A servo motor needs its output pinion. The motor's hollow shaft is 6 mm outside with a 3.5 mm bore, 8 mm deep, and ends 8.5 mm above the mounting face. The pinion turns a 75-tooth wheel of module 0.4 and shift -0.45, whose axis is 17.2 mm away and whose teeth lie 9.5 to 13 mm above that face. It runs in a 7.2 mm hole with a roof at 14.2 mm. The motor gives up to 0.54 N m and 6,550 rpm in both directions, and its winding may reach 130 °C. The need is 1,000 a year.

The centres leave 11 teeth for this pinion. That few would be undercut at standard proportions, so the profile is shifted by +0.45, which also balances the wheel.

The root circle is then only 3.76 mm. Bored for even a 3 mm shaft, the pinion would keep a wall of under 0.4 mm. So it stays solid and has a shank that goes into the motor's shaft: 3.515 mm across, 7 mm long and 0.015 mm tight. Shear in the shank is 16 x 540/(π x 3.515³) = 63 MPa. Retaining compound rated for 175 °C backs up the press at the loose end of the fit.

The teeth are 5 mm long, from the shaft's end to 13.5 mm above the mounting face. They cover the wheel's whole face and stay 0.7 mm below the roof. The steel is 16MnCr5, turned, hobbed, carburised and ground on the shank.

The model, in build123d:

```python
"""Motor pinion. z = 0 is the shank's free end, 1.5 mm above the motor's mounting face; the teeth are at the top."""

import math
from collections import namedtuple
from build123d import *

Gear = namedtuple("Gear", "module teeth shift backlash")
PRESSURE_ANGLE = 20
PINION_1 = Gear(0.4, 11, 0.45, 0.02)
LEAD_IN, FINE_LEAD_IN = 0.3, 0.2


def tip_d(gear):
    return gear.module * (gear.teeth + 2 + 2 * gear.shift)


def root_d(gear):
    return gear.module * (gear.teeth - 2.5 + 2 * gear.shift)


ROOT_R = 0.5  # for corners listed in roots; this pinion has none
MOTOR_PINION_L, SHANK_D, SHANK_L, SHANK_PRESS = 5, 3.5, 7, 0.015  # the pinion is too small to bore: its shank is pressed into the motor's hollow shaft, with retaining compound for 175 C


def flank(gear, radii, play=0):
    """(radius, angle from the tooth's middle) along an involute flank; radial under the base circle."""
    pitch_r, alpha = gear.module * gear.teeth / 2, math.radians(PRESSURE_ANGLE)
    thickness = gear.module * (math.pi / 2 + 2 * gear.shift * math.tan(alpha)) - gear.backlash + play
    rolls = [math.acos(min(1, pitch_r * math.cos(alpha) / r)) for r in radii]
    return [(r, thickness / 2 / pitch_r + math.tan(alpha) - alpha - math.tan(a) + a) for r, a in zip(radii, rolls)]


def polar(r, angle):
    return r * math.cos(angle), r * math.sin(angle)


def tooth_gap(gear):
    """The gap beside a tooth on +x; the hob leaves a fillet at each root"""
    root, tip, pitch = root_d(gear) / 2, tip_d(gear) / 2, 2 * math.pi / gear.teeth
    start = max(root, gear.module * gear.teeth / 2 * math.cos(math.radians(PRESSURE_ANGLE)))
    side = flank(gear, [start + (tip + 0.05 - start) * (k / 5) ** 1.5 for k in range(6)])
    foot, head = side[0][1], side[-1][1]
    with BuildSketch() as gap:
        with BuildLine():
            Spline([polar(r, a) for r, a in side])
            Spline([polar(r, pitch - a) for r, a in side])
            Polyline(polar(tip + 0.05, head), polar(tip + gear.module, pitch / 2), polar(tip + 0.05, pitch - head))
            ThreePointArc(polar(root, foot), polar(root, pitch / 2), polar(root, pitch - foot))
            if start > root:
                Line(polar(root, foot), polar(start, foot))
                Line(polar(root, pitch - foot), polar(start, pitch - foot))
        make_face()
    return gap.sketch


def tooth_gaps(gear):
    with BuildSketch() as gaps:
        with PolarLocations(0, gear.teeth):
            add(tooth_gap(gear))
    return gaps.sketch


def turned(profile, roots=()):
    """The half section, as (diameter, z), of a round piece; roots: the corners that are rounded."""
    with BuildSketch(Plane.XZ) as section:
        with BuildLine():
            Polyline([(d / 2, z) for d, z in profile], close=True)
        make_face()
        for d, z in roots:
            fillet(section.vertices().sort_by_distance((d / 2, z, 0))[0], ROOT_R)
    return section.sketch


def rim_profile(d, z0, z1, lead=LEAD_IN):
    """An outside diameter with both edges broken, from the bottom up."""
    return [(d - 2 * lead, z0), (d, z0 + lead), (d, z1 - lead), (d - 2 * lead, z1)]


def motor_pinion_profile():
    shank = SHANK_D + SHANK_PRESS
    return [(shank - 2 * LEAD_IN, 0), (shank, LEAD_IN), (shank, SHANK_L), (tip_d(PINION_1), SHANK_L), *rim_profile(tip_d(PINION_1), SHANK_L, SHANK_L + MOTOR_PINION_L, FINE_LEAD_IN)[2:]]


gear = PINION_1
outside = motor_pinion_profile()
inside = None
roots = ()

length = outside[-1][1]
with BuildPart() as blank:
    revolve(turned(outside + (inside or [(0, length), (0, 0)]), roots), Axis.Z)
    extrude(tooth_gaps(gear), amount=length, dir=(0, 0, 1), mode=Mode.SUBTRACT)

result = blank.part
```
